We need the holder that keeps a loose M8 nut behind a cabinet plate. Take the hole's centre on the plate's back face as datum. The hole is 12.3 square with R1 corners, in plate 1.8 to 3.2 thick. The nut is 14.4 square and 5.5 thick, with 0.2 edge radii, and sits behind the hole on its axis. It must stay captive, shift 0.3 in any direction across the axis, and not spin under 0.5 N m. The M8 screw comes from the front and runs out past the nut.

Your part snaps in by hand from behind with at most 50 N, comes out again undamaged, and holds against 100 N rearward. Whatever lies between nut and plate carries 9,000 N of clamp load. Behind the plate you have 20 x 20, and 8.5 deep when tight. The nut goes in after your part is finished. Expect condensation. 2,000,000 a year.

Clamp load rules out plastic, and snapping in needs a real spring, so this is one piece of 0.5 mm C60S spring strip (listed as C45), formed in a progressive die, then hardened and zinc plated. It is baked straight after plating, to drive out the hydrogen that would crack so hard a spring under load. Inside bends are 0.75 mm or more.

Wings alone are too short to flex, so base and walls bend as one U. The base is narrowest beside its 9.5 mm screw hole; lips at both ends bring the metal there to 6.5 mm, and R0.7 blends ease the tab roots. The walls lean out 8 degrees, to clear the nut as they bend.

The wings are 10.6 mm long and 12 mm across the neck. They flare 12 degrees to press on thin and thick plate alike, and end in hooks 16.8 mm across. Each shoulder has a flat about 1 x 12 mm, so the plate sees 9,000 / 24 = 375 MPa. Four tabs, 15.5 mm apart inside, leave the nut 0.55 mm each way.

The model, in CadQuery:

```python
"""Cage, unsprung. The origin is the middle of the base's rear face, with Z toward the plate, whose back face lies on the shoulders at Z = SHOULDER_H."""

from math import cos, radians, sin, tan
import cadquery as cq

T = 0.5
BEND_R = 1.5 * T  # inside, the tightest that the strip bears
BASE_W = 15.9  # across the feet of the walls
LENGTH = 16.5  # over the tabs
BASE_HOLE_D = 9.5  # clears the screw at full float
WALL_L, WALL_LEAN = 14, 8
SHOULDER_H = 7.7  # at the wing's root
SHOULDER_RISE = 4  # toward the wing: it lies level between nut and plate once the screw has drawn the wing in
TAPER_TILT, TAPER_R = 40, 1.2  # the shoulder narrows from wall to wing
NECK_W = 12  # across the roots; the hole's rear edge draws each in by 0.6 and comes to lie on the shoulder's flat
WING_L, WING_LEAN = 10.6, 12  # the wings flare, so that they press on the hole's front edge in the thinnest plate too
HEIGHT = 12.3  # room for the thickest plate to tip between shoulder and hook, past these wide bends
HOOK_W, HOOK_R, HOOK_RISE = 16.8, 1.6, 4  # as on all such nuts the hooks stand proud: the plate is dished, or the mounted part presses them down
TAB_W, TAB_H, TAB_PITCH = 2.3, 3.2, 11.1
TAB_ROOT_R = 0.7  # blends a tab into the base, which flexes there
LIP_SPAN, LIP_W, LIP_ROOT_W, LIP_R = 16, 3.6, 6.2, 1.5  # the lips make up for the hole, so that the base bends evenly
CORNER_R = 0.25


def heading(angle):
    return cq.Vector(cos(radians(angle)), sin(radians(angle)))


def meet(a, angle_a, b, angle_b):
    """Where the lines through two points cross."""
    u, v = heading(angle_a), heading(angle_b)
    return a + u * ((b - a).cross(v).z / u.cross(v).z)


def bend(a, corner, b, r):
    """Start, middle and end of the arc that rounds a corner between two points."""
    u, v = (a - corner).normalized(), (b - corner).normalized()
    half = u.getAngle(v) / 2
    reach = r / tan(half)
    return corner + u * reach, corner + (u + v).normalized() * (r / sin(half) - r), corner + v * reach


def outline(workplane, corners):
    """A closed wire through corners (x, y, radius), the first of them sharp."""
    points = [cq.Vector(x, y) for x, y, r in corners]
    wire = workplane.moveTo(points[0].x, points[0].y)
    for a, corner, b, (x, y, r) in zip(points, points[1:], points[2:] + points[:1], corners[1:]):
        if r:
            start, middle, end = bend(a, corner, b, r)
            wire = wire.lineTo(start.x, start.y).threePointArc((middle.x, middle.y), (end.x, end.y))
        else:
            wire = wire.lineTo(x, y)
    return wire.close()


def strip(points, radii):
    """Corners of the bent strip's section, from its centre line and inside radii."""
    ways = [(b - a).normalized() for a, b in zip(points, points[1:])]
    left, right = [], []
    for side, s in ((left, T / 2), (right, -T / 2)):
        for p, u, v, r in zip(points, ways[:1] + ways, ways + ways[-1:], [0, *radii, 0]):
            w = (u + v) * (s / (1 + u.dot(v)))
            outside = s * u.cross(v).z < 0
            side.append((p.x - w.y, p.y + w.x, r + T if outside else r))
    return left + right[::-1]


ROOT_CENTRE = cq.Vector(NECK_W / 2 + BEND_R, SHOULDER_H + BEND_R)
SHOULDER, WING = (ROOT_CENTRE - heading(a) * (BEND_R + T / 2) for a in (90 - SHOULDER_RISE, -WING_LEAN))
TIP = cq.Vector(HOOK_W / 2, HEIGHT - T / 2)
FOOT = meet(cq.Vector(0, T / 2), 0, cq.Vector(BASE_W / 2, 0) - heading(-WALL_LEAN) * (T / 2), 90 - WALL_LEAN)
KNEE = meet(FOOT, 90 - WALL_LEAN, SHOULDER, -SHOULDER_RISE)
ROOT = meet(SHOULDER, -SHOULDER_RISE, WING, 90 - WING_LEAN)
CREST = meet(WING, 90 - WING_LEAN, TIP, HOOK_RISE)
SIDE = [cq.Vector(0, T / 2), FOOT, KNEE, ROOT, CREST, TIP]
SIDE_RADII = [BEND_R, BEND_R, BEND_R, HOOK_R]
TAB = [cq.Vector(0, T / 2), cq.Vector((LENGTH - T) / 2, T / 2), cq.Vector((LENGTH - T) / 2, TAB_H)]
TAB_IN, TAB_OUT = (TAB_PITCH - TAB_W) / 2, (TAB_PITCH + TAB_W) / 2
LIP = [(LIP_W / 2, LIP_SPAN / 2, LIP_R), (LIP_ROOT_W / 2, WALL_L / 2, LIP_R)]

# One quarter: base, wall, shoulder and hooked wing
cage = outline(cq.Workplane("XZ"), strip(SIDE, SIDE_RADII)).extrude(-WALL_L / 2)

# The shoulder tapers from the middle of its outer bend to the middle of its inner one
tilt = radians(TAPER_TILT)
slope = cq.Plane(origin=(0, 0, 0), xDir=(cos(tilt), 0, -sin(tilt)), normal=(sin(tilt), 0, cos(tilt)))
bends = [bend(*SIDE[i:i + 3], BEND_R + T / 2)[1] for i in (1, 2)]
wide, narrow = (slope.toLocalCoords(cq.Vector(p.x, 0, p.y)) for p in bends)
taper = outline(
    cq.Workplane(slope).workplane(offset=wide.z - TAB_H),
    [
        (-HEIGHT, WALL_L, 0),
        (-HEIGHT, WING_L / 2, 0),
        (narrow.x, WING_L / 2, TAPER_R),
        (wide.x, WALL_L / 2, TAPER_R),
        (wide.x + T, WALL_L / 2, 0),
        (wide.x + T, WALL_L, 0),
    ],
).extrude(HEIGHT)
cage = cage.cut(taper)
cage = cage.edges(cq.selectors.NearestToPointSelector((TIP.x, WING_L / 2, TIP.y))).fillet(CORNER_R)

# Retaining tab, blended into the edge of the base
notch = (
    cq.Workplane("XY", origin=(TAB_IN - TAB_W, WALL_L / 2, 0))
    .rect(TAB_W, TAB_H, centered=False)
    .extrude(TAB_H)
    .edges("|Z")
    .fillet(TAB_ROOT_R)
)
tab = (
    outline(cq.Workplane("YZ").workplane(offset=TAB_OUT), strip(TAB, [BEND_R]))
    .extrude(-TAB_W - TAB_ROOT_R)
    .cut(notch)
    .faces(">Z")
    .edges("|Y")
    .fillet(CORNER_R)
)

# Lip
edge = [(0, 0, 0), (0, LIP_SPAN / 2, 0), *LIP, (TAB_IN, WALL_L / 2, 0), (TAB_IN, 0, 0)]
lip = outline(cq.Workplane("XY"), edge).extrude(T)

cage = cage.union(tab).union(lip)
cage = cage.mirror("YZ", union=True)
cage = cage.mirror("XZ", union=True)  # the rear has the same tabs and lip
cage = cage.cut(cq.Workplane("XY").circle(BASE_HOLE_D / 2).extrude(HEIGHT, both=True))

result = cage
```
